- Carries a laser scanner that looks ahead along the floor from the end of a driverless vehicle. One at each end, 400 a year.
- Datum: outer face of a steel bulkhead; heights from the floor.
- The bulkhead is 4.76 mm thick and has four M3 threads for the bracket, 29 mm each side of the middle, at heights of 124 and 162 mm.
- Scanner: 50 × 50 mm base at a height of 104 mm, 70 mm high, 130 g, centred 41 mm out from the bulkhead. Two M3 threads in its base, 40 mm apart across the vehicle.
- Its two 4 mm leads leave the back at a height of 124 mm and go through the bulkhead there, in a 16 mm grommet.
- The shell is already on when this is fitted. Everything, screws included, must go in through a window 70 mm wide, from 98 to 176 mm high, in a wall 26 mm out from the bulkhead.
- The scanner must stay level through vibration and small knocks.

The window decides the shape. An L-bracket 68 mm wide and 73 mm high passes through it with the scanner already mounted.

It is 3 mm S235, laser-cut and bent once, then painted. That is far more than 130 g needs, but a tilt of 1° moves the beam 17 mm at a metre, so stiffness counts.

The back plate has four M3 holes at 29 mm each side of the middle. The scanner is only 25 mm wide each side, so a hex key reaches all four past it through the window. A 16 mm hole at a height of 124 mm takes the grommet.

The shelf narrows to the scanner's 50 mm and stops 1 mm short of its front. Two holes, 40 mm apart, take screws from below, put in before the bracket goes into the vehicle.

The model, in CadQuery:

```python
"""Scanner bracket, drawn in its place on the vehicle: y runs outward from the vehicle's middle, with the bulkhead's outer face at 454, and z up from the floor."""

import cadquery as cq

scanner_window = (70, 78, 137)  # width, height, z of its middle
bulkhead_y = 454
bracket_t = 3.04
scanner_y, scanner_z, scanner_w, scanner_h = 495, 104, 50, 70  # Hokuyo UST
scanner_pitch = 40
scanner_bolts = [(i * 29, z) for i in (1, -1) for z in (124, 162)]  # a key reaches them through the window, beside the scanner
scanner_lead_z = 124
lead_hole = 16  # bushed
CLEARANCE = {3: 3.4, 4: 4.5, 5: 5.5, 6: 6.6, 8: 9, 10: 11, 12: 13.5}

top_z = scanner_z + scanner_h
front_y = scanner_y + scanner_w / 2 - 1

bracket = (
    cq.Workplane("YZ")
    .polyline([
        (bulkhead_y, top_z),
        (bulkhead_y, scanner_z - bracket_t),
        (front_y, scanner_z - bracket_t),
        (front_y, scanner_z),
        (bulkhead_y + bracket_t, scanner_z),
        (bulkhead_y + bracket_t, top_z),
    ])
    .close()
    .extrude(scanner_window[0] / 2 - 1, both=True)
)
# the bend, inside and outside
bracket = bracket.edges(cq.selectors.NearestToPointSelector((0, bulkhead_y + bracket_t, scanner_z))).fillet(bracket_t)
bracket = bracket.edges(cq.selectors.NearestToPointSelector((0, bulkhead_y, scanner_z - bracket_t))).fillet(2 * bracket_t)

# the shelf is narrower than the upright
shelf_sides = (
    cq.Workplane("XY", origin=(0, 0, scanner_z))
    .pushPoints([(way * (scanner_w / 2 + 10), scanner_y + 10) for way in (1, -1)])
    .rect(20, scanner_w + 20)
    .extrude(-bracket_t)
    .edges("|Z")
    .fillet(2)
)
bracket = bracket.cut(shelf_sides)

for places, d in ((scanner_bolts, CLEARANCE[3]), ([(0, scanner_lead_z)], lead_hole)):
    bracket = (
        bracket.copyWorkplane(cq.Workplane("XZ", origin=(0, bulkhead_y, 0)))
        .pushPoints(places)
        .hole(d, 5)
    )
bracket = (
    bracket.copyWorkplane(cq.Workplane("XY", origin=(0, 0, scanner_z)))
    .pushPoints([(way * scanner_pitch / 2, scanner_y) for way in (1, -1)])
    .hole(CLEARANCE[3], 5)
)

result = bracket
```
